A small sensor board sits piggyback on a processor board, only 5 mm away. This part carries its 5 V supply and its signals across the gap. Take distances from the sensor board's face, towards the processor board.

- Sensor board: 1.6 mm thick, with two rows of six 1.0 mm holes at 2.54 mm pitch; the part is soldered in.
- Mating socket on the processor board: 5.08 × 15.24 mm, mouth at 1.9 mm. Its twelve square ways, 0.64 mm, are closed at 4.5 mm.
- Snap spacers hold the 5 mm gap; the connector must not take over as the stop.
- Load: at most 50 mA, and hand pressure when plugged.
- Flame-retardant, for air up to 50 °C.
- 1,500 pieces a year.

There is no height here for a shroud: it would pass round the socket, but the usual box header is about 9 mm high and the gap between the boards is only 5. An open strip has to do, and the snap spacers guide the board instead.

The body is 1.5 mm high, which leaves 0.4 below the socket. It covers just the pin field, 5.08 × 15.24 mm. The 0.64 mm square pins reach 4.4 mm from the board, so they enter the socket by 2.5. That is short, but the current is only 50 mA. I can't lengthen them, since the tips are already within 0.1 mm of the closed ends; this margin depends on the spacers and should be checked on assembled boards.

Tails of 3 mm leave 1.4 beyond the board for solder. Flame-retardant, glass-filled PBT holds the pins in line during soldering. The strip is a moulded catalogue type.

The part in CadQuery (millimetres):

```python
"""Pin strip."""

import cadquery as cq

PITCH = 2.54
PIN = 0.64
PIN_TAIL = 3
STRIP_ROWS = 6
STRIP_H = 1.5

strip = cq.Workplane("XY").box(
    2 * PITCH, STRIP_ROWS * PITCH, STRIP_H, centered=(True, True, False)
)
pins = (
    cq.Workplane("XY", origin=(0, 0, -PIN_TAIL))
    .rarray(PITCH, PITCH, 2, STRIP_ROWS)
    .rect(PIN, PIN)
    .extrude(PIN_TAIL + 4.4)
)

result = strip.union(pins)
```
